Inside the end segment of a prosthetic middle finger sits a lever that hinges on the middle joint and is swung by a crank pin. The segment's hollow shell is bonded to it.

- Datum: middle joint pin; segment along −x, palm toward +y.
- Joint pin: 2.95 mm, hardened steel, fixed in two plates 4.1 mm apart. The lever turns on it through 92 degrees.
- Crank pin: 2.45 mm, hardened steel, fixed in the links, at −4.07/1.40. It turns in the lever too.
- The shell's pocket for the core ends 16.05 mm from the joint, and is 4.6 mm deep and 4.2 mm wide.
- Load: a bag handle, 57.5 N at 10 mm from the joint, gives 0.58 N m and up to 210 N at the crank pin.
- Many small movements a day, grease only at assembly.
- One per hand, 120 hands a year.

Both pins are hard steel and turn in this part, and there is no width for bushes. So the lever itself is made of bearing metal: phosphor bronze, 4 mm thick, which leaves 0.1 mm of side play between the plates.

The outline is flat and laser-cut. The two holes, 3 and 2.5 mm, are then drilled and reamed in one jig, because their 4.3 mm spacing sets how the finger curls. Between them 1.55 mm of metal remains.

Bearing pressure is low: 210 / (2.5 × 4) = 21 MPa at the crank pin.

The tail is 4.4 mm deep and reaches 16 mm from the joint, which gives the shell a long bonded seat. Bending there is at most 580 / (4 × 4.4² / 6) = 45 MPa. Its end is round, and so are the eyes: 2.9 mm radius at the joint, 2.2 at the crank.

The part in CadQuery (millimetres):

```python
"""Middle lever."""

import math
import cadquery as cq

JOINT_PIN = (3, 2.5)
CRANK_PIN = (2.5, 2)
CRANK_R = 4.3
LEVER_T = 4
LEVER_TAIL = 16
LEVER_W = 4.4
JOINT_R = 2.9
BEND = 67
CRANK = 86


def polar(radius, degrees):
    return radius * math.cos(math.radians(degrees)), radius * math.sin(math.radians(degrees))


crank_pin = polar(CRANK_R, 180 - CRANK + BEND)

tail = (
    cq.Workplane("XY")
    .center(-(LEVER_TAIL - LEVER_W / 2) / 2, 0)
    .slot2D(LEVER_TAIL + LEVER_W / 2, LEVER_W)
    .extrude(LEVER_T)
)
joint = cq.Workplane("XY").circle(JOINT_R).extrude(LEVER_T)
crank = cq.Workplane("XY").pushPoints([crank_pin]).circle(LEVER_W / 2).extrude(LEVER_T)
joint_hole = cq.Workplane("XY").circle(JOINT_PIN[0] / 2).extrude(LEVER_T)
crank_hole = cq.Workplane("XY").pushPoints([crank_pin]).circle(CRANK_PIN[0] / 2).extrude(LEVER_T)

result = tail.union(joint).union(crank).cut(joint_hole).cut(crank_hole)
```
